Six upright ribs, four leg fittings and a circuit board meet on the floor of a drone's plastic hull. One part must tie them together. Origin on the hull's axis, +y forward.

- Hull floor: flat to radius 155; the part lies on it.
- Ribs, 1.5 mm thick, at 0°, 60° and so on, stand on this part out to radius 154; tenons 10 mm long at radii 112 and 138.
- Upright braces across the 30°, 150°, 210° and 330° directions, at radius 133.
- Leg fittings, 34 x 40 mm, below the floor at (±96, ±82); M4 bolts at ±12, ±16 from each centre.
- Board: M3 at radius 63, on the braces' four directions.
- Leave the floor free for modules: 72 x 44 mm at (0, 116), and 50 mm wide from y = -77 to -129.
- Load: one leg alone gives 820 N up at its fitting and 520 N down at the one opposite in x.

Low mass; 200 a year.

Loads enter at four fittings and leave through ribs and braces, so metal is needed only along those lines. The plate is a wheel: a 12 mm spoke under each rib, a 12 mm bar under each brace, a ring of 63 mm mean radius for the board's screws, and a pad of 35 x 43 mm over each leg fitting. The gaps between spokes leave the floor free for the modules.

Aluminium 7075-T6, 1.5 mm thick, gives high strength for little mass. Laser cutting makes the whole outline, slots and holes from flat sheet, without a tool.

The rib slots are 0.4 mm larger than the tenons each way, which leaves 0.2 mm of glue all round and still locates the ribs. Inner corners have R3 to keep stress down where spokes meet. The single-leg load is the hard case: it bends the plate between pads and spokes, and should be proved by a drop test.

The part in FreeCAD (millimetres):

```python
"""Floor plate. A spoke under each rib, a bar under each brace, a ring for the board's spacers, and a pad over each leg fitting."""

import math
import FreeCAD as App
import Part
from FreeCAD import Vector


def sin(degrees):
    return math.sin(math.radians(degrees))


def cos(degrees):
    return math.cos(math.radians(degrees))


def polar(radius, angle):
    return (radius * cos(angle), radius * sin(angle))


CLEAR = {2.5: 2.9, 3: 3.4, 4: 4.5}
BOND = 0.2  # glue line: structural epoxy between metals, tough two-part polyurethane on polycarbonate
RIB_T = 1.5
TENON_RS = (112, 138)
TENON_L = 10
BRACE_R = 133
BRACKET_ANGLES = (30, 150, 210, 330, 90, 270)  # the first four are the directions of the braces and the board's screws
FLOOR_PLATE_T, SPOKE_R, SPOKE_W, FLOOR_RING_R, PAD_SIZE = 1.5, 154, 12, 63, (35, 43)  # ties the six ribs together and backs the legs' bolts
BOARD_HOLES = [polar(FLOOR_RING_R, a) for a in BRACKET_ANGLES[:4]]
LEG_Y = 82
FITTING_X = 96
FITTING_BOLT = (12, 16)
FITTING_PLACES = [
    App.Placement(Vector(), App.Rotation(Vector(0, 0, 1), turn))
    * App.Placement(Vector(FITTING_X, side * LEG_Y, 0), App.Rotation())
    for turn in (0, 180) for side in (1, -1)
]
FITTING_HOLES = [(i * FITTING_BOLT[0], j * FITTING_BOLT[1]) for i in (-1, 1) for j in (-1, 1)]
FLOOR_BOLTS = [place.multVec(Vector(x, y, 0)) for place in FITTING_PLACES for x, y in FITTING_HOLES]


def four(x, y):
    return [(x, y), (x, -y), (-x, -y), (-x, y)]


def block(length, width, x=0, y=0):
    """A block as thick as the plate, centred on (x, y)."""
    return Part.makeBox(length, width, FLOOR_PLATE_T, Vector(x - length / 2, y - width / 2, 0))


def turned(shape, angle):
    return shape.rotated(Vector(), Vector(0, 0, 1), angle)


def disc(radius, x=0, y=0):
    return Part.makeCylinder(radius, FLOOR_PLATE_T, Vector(x, y, 0))


def round_corners(shape, radius):
    """Fillet all the upright edges."""
    return shape.makeFillet(radius, [e for e in shape.Edges if e.BoundBox.ZLength > FLOOR_PLATE_T / 2])


ring = disc(FLOOR_RING_R + SPOKE_W / 2).cut(disc(FLOOR_RING_R - SPOKE_W / 2))
# each bar makes two opposite spokes and runs past the rim, which trims it
spokes = [turned(block(2 * (SPOKE_R + SPOKE_W), SPOKE_W), a) for a in (0, 60, 120)]
braces = [turned(block(SPOKE_W, SPOKE_R, BRACE_R), a) for a in BRACKET_ANGLES[:4]]
pads = [block(*PAD_SIZE, x, y) for x, y in four(FITTING_X, LEG_Y)]
plate = ring.multiFuse(spokes + braces + pads).removeSplitter()

# the rim's seam is turned to 90 degrees, between two spokes
plate = plate.common(turned(disc(SPOKE_R), 90)).removeSplitter()
plate = round_corners(plate, 3)

cutters = []
for r in TENON_RS:
    slot = round_corners(block(TENON_L + 2 * BOND, RIB_T + 2 * BOND, r), BOND)
    cutters += [turned(slot, 60 * i) for i in range(6)]
cutters += [disc(CLEAR[3] / 2, x, y) for x, y in BOARD_HOLES]
cutters += [disc(CLEAR[4] / 2, p.x, p.y) for p in FLOOR_BOLTS]

result = plate.cut(cutters)
Part.show(result)
```
